In a vehicle's chain drive, a double sprocket slides onto the end of a keyed shaft. Something must keep it there.

- The shaft is 15 mm in diameter, has an M5 thread in its end, and stops 0.5 mm short of the sprocket's outer face.
- The sprocket's hub is 23 mm across. Its keyway is open at that face and reaches 9.8 mm from the axis.
- The chain stands 0.3 mm proud of the face, and its inner edge runs 12 mm from the axis.
- A cover leaves 15 mm free beyond the face.
- The screw pulls with about 3 kN. Side thrust from the chains is small, some 20 N.
- It is taken off with a hex key through a small window when chains are changed.
- Oily surroundings; 24 a year, two per vehicle.

The diameter has a narrow window. The washer must cover the keyway, which reaches 9.8 mm from the axis, and stay inside the chain at 12 mm. A 20 mm disc does both: it closes the keyway, but for 0.1 mm at its two corners, and leaves 2 mm to the chain.

Because the shaft stops short, the screw clamps the hub and not the shaft's end. The disc bears on a ring from 15 to 20 mm, about 126 mm² without the keyway, so 3 kN presses it with 24 MPa.

Nothing else centres the washer, so I use a countersunk M5 screw, whose cone does it. The countersink is nearly 3 mm deep. A thickness of 4 mm leaves a plain hole of about 1 mm under it, so the cone does not end in a sharp edge.

It is turned from 42CrMo4 bar in two chuckings, with a 0.5 mm chamfer on the outer edge.

The model, in CadQuery:

```python
"""Sprocket washer."""

import cadquery as cq

CLEARANCE = {2.5: 2.9, 3: 3.4, 4: 4.5, 5: 5.5, 6: 6.6}
LEAD_IN = 0.5


def make_end_washer(d, m):
    """Holds a hub on its shaft's end."""
    return (
        cq.Workplane("XY")
        .circle(d / 2)
        .extrude(4)
        .faces(">Z")
        .edges()
        .chamfer(LEAD_IN)
        .faces(">Z")
        .workplane()
        .cskHole(CLEARANCE[m], 2.24 * m, 90)
    )


result = make_end_washer(20, 5)
```
